A robot joint is held without power by a 3 mm steel pin that drops parallel to the motor shaft, 27.5 mm from its axis, and has to catch something on that shaft within 100° of turn, wherever the shaft stands when it drops. The catching part sits on a 20 mm round hub, clamped by 210 N between a greased hub face of 26 mm diameter and a plate of 26.6 mm, and slips there at up to 0.76 N m when the shaft is caught at speed, 3,000 rpm at most. Measured from that hub face, the bearing plate lies 1.5 mm below and the pin's guide starts 1.4 mm above, while the guide's foot stands 29.7 mm from the axis; 6,000 a year are wanted.

The pin may wait no longer than 100° of turn, which calls for four arms. If it lands on top of one, it drops behind it and is caught by the next, after 90° at most; three arms would allow 120°.

The star is stamped from 1 mm stainless spring steel 301, full hard, for the pin's blows and for rubbing on both faces. At 1 mm it passes 0.4 mm under the pin's guide.

- The arms end 29 mm from the axis. That covers the full pin and clears the guide's foot by about 0.7 mm.
- They taper from 6 mm at the root to 3 mm at the tip, with 3 mm radii at the root. The slip torque puts 0.76/0.0275 = 28 N on an arm, which bends the root to about 54 MPa.
- The clutch doesn't limit the first blow, which has to stop the star itself. At 3,000 rpm its 1.34 kg mm² carry about 0.066 J. If one arm, at about 3,500 N/mm, took it all, the force would be √(2 × 66 × 3,500) = 680 N and the root would see about 1,300 MPa, while full-hard 301 yields from about 965 MPa. Pin, guide and ring give a little too, so the true stress is lower, but the arms are not yet proven: before the die is made, cut samples must be caught repeatedly at 3,000 rpm and keep their arms straight.
- The 20.2 mm bore is round and loose on the hub, so the star can slip.

CAD program (build123d, mm):

```python
"""Large brake star."""

from types import SimpleNamespace
from build123d import *

GAP = 0.5  # between faces that turn past each other
RING_WALL = 2
RING_GAP = 0.3
BALL_BEARING_WIDTH = 5
WAVE_HIGH = 1
LIP = 1
PRESSURE_PLATE = 0.5
SHIM = 0.3
PLATE, BOARD, COVER, STAR = 3, 1.6, 1, 1  # thicknesses
BOARD_POST = 8
ENCODER_HIGH = 2
BRAKE_PIN_D = 3
STAR_ARMS = 4
SUNK_HEAD = {2: 3.8, 3: 5.6, 4: 7.5}


def joint_size(**sizes):
    """A joint's sizes, and the heights along its axis that follow from them. The star itself is drawn from z = 0, the hub face that it rubs on."""
    j = SimpleNamespace(**sizes)
    j.r, j.end = j.d / 2, -j.out
    j.collar_r, j.collar_high = j.r - RING_WALL, j.band - RING_GAP
    j.spigot_r, j.face_screw_z = j.collar_r - j.collar_wall, SUNK_HEAD[j.face_screw[0]] / 2 + 0.4
    j.flange_z, j.flange_top = j.end - j.band, j.end - GAP
    j.web_z = j.flange_top - j.web
    j.roller_z = j.end + GAP
    j.roller_top = j.roller_z + j.roller_width
    j.flex_z = j.roller_top - 3
    j.clamp_z, j.spline_z = j.flex_z + j.boss, j.flex_z + j.cup
    j.boss_screw_z = j.flex_z - j.race_web
    j.nut_z = j.spline_z + j.nut_sunk
    j.nose_z = j.nut_z - j.nut_high
    j.wall_z = j.spline_z + j.spline_width
    j.floor_z = j.wall_z + 2 * j.spline_screw[0]
    j.seal_z, j.preload_z, j.rotor_z = j.wall_z + 1, j.wall_z + 4.2, j.wall_z + 11.5
    j.front_z = j.preload_z + WAVE_HIGH
    j.seal_r, j.ball_r, j.hub_r = j.shaft_d / 2 + 3, j.shaft_d / 2 + 4.5, j.shaft_d / 2 + 1.5
    j.clutch_r, j.pressure_r = j.hub_r + 3, j.hub_r + 3.3
    j.stack_z, j.stack_top = j.rotor_z + j.overhang, j.rotor_z + j.overhang + j.stack
    j.rotor_top = j.stack_top + j.overhang
    j.rear_z = j.rotor_top + GAP + LIP
    j.rear_top, j.plate_z, j.star_z = j.rear_z + BALL_BEARING_WIDTH, j.rear_z + 3.5, j.rear_z + 8
    j.plate_top, j.plate_r = j.plate_z + PLATE, j.post_r + 3
    j.spring_z = j.star_z + STAR + PRESSURE_PLATE
    j.clip_z, j.encoder_z = j.spring_z + j.spring_high + SHIM, j.star_z + 3.8
    j.shaft_top = j.encoder_z + ENCODER_HIGH - j.tube_ball[1]
    j.board_z = j.plate_top + BOARD_POST
    j.board_top = j.board_z + BOARD
    j.cover_z = j.board_top + j.cover_post
    j.cap_z = j.cover_z + COVER + j.cap_post
    j.tube_z, j.ring_z, j.tube_top = j.web_z + COVER, j.board_top + 0.3, j.cover_z - 1.3
    return j


LARGE = joint_size(
    name="Large", d=90, out=59, port=51, band=10, blend=6, rim=31.5, tilt=19, top=54, cap_round=7,
    post_r=37.5, posts=(60, 180, 300), post_m=3, rated=39, peak=54, speed=180,
    wall=3.2, sleeve=2.3, collar_wall=3, face_screw=(4, 10), face_n=10, ribs=(210, 270), plate_screws=(240,),
    web=5, dish_d=57, pilot_d=29, flange_pcd=46, flange_screw=(4, 12), flange_n=8, tube_d=10, grommet=(6, 2.6), tube_ball=(15, 4),
    roller_d=82, race_d=60, roller_width=13, roller_pcd=72, roller_screw=(4, 16), roller_n=8, roller_grams=(215, 255),
    gear="cup component set 17", spline_d=60, spline_width=6.5, spline_pcd=54, spline_screw=(3, 12), spline_n=12, gear_grams=(75, 30, 45),
    teeth_d=43.2, cup=21.4, boss_d=27.2, boss=3, boss_pcd=19, boss_screw=(5, 12), boss_n=6, gear_average=39,
    clamp=5, race_web=4, dowel_pcd=22, dowel_n=2, nose_d=15, nose_flats=14, nut=18, nut_high=4, nut_sunk=0,
    motor_d=60, stack=13, overhang=2, winding=4.5, motor_rim=1.8, air_d=43, rotor_bore=33, torque=0.6, amps=4.8, motor_grams=(88, 76, 65),
    shaft_d=17, shaft_bore=11, ball="6803", clip=(19, 1.2), motor_ring_d=30, output_ring_d=20, wave=0.3, clutch=(0.45, 1.1, 210), spring_high=0.6, shim_d=28,
    port_floor=18, pin_r=27.5, flat=32, cover_post=10, cap_post=10)


def section(points, plane=Plane.XZ):
    """A closed outline. A third number breaks that corner: a chamfer if positive, a radius if negative."""
    corners, rounds = [], []
    for k, point in enumerate(points):
        here, size = Vector(point[:2]), point[2] if len(point) > 2 else 0
        if size > 0:
            corners += [here + (Vector(points[n % len(points)][:2]) - here).normalized() * size for n in (k - 1, k + 1)]
        else:
            corners.append(here)
            rounds += [(here, -size)] if size else []
    face = Face(Wire.make_polygon(corners))
    for here, radius in rounds:
        face = face.fillet_2d(radius, [face.vertices().sort_by_distance(here)[0]])
    return plane * face


def star_outline(j):
    """Corners of the brake star, each with its radius."""
    root, tip = 1.4 * j.hub_r + 1.7, j.pin_r + BRAKE_PIN_D / 2
    arm = [(root, -3, 3), (tip, -1.5, 0.8), (tip, 1.5, 0.8), (root, 3, 3)]
    return [(*tuple(Vector(x, y).rotate(Axis.Z, k * 360 / STAR_ARMS))[:2], r) for k in range(STAR_ARMS) for x, y, r in arm]


def star_bore(j):
    return 2 * j.hub_r + 0.2


j = LARGE

with BuildPart() as star:
    extrude(section([(x, y, -r) for x, y, r in star_outline(j)], Plane.XY), STAR, dir=(0, 0, 1))
    Hole(star_bore(j) / 2)

result = star.part
```
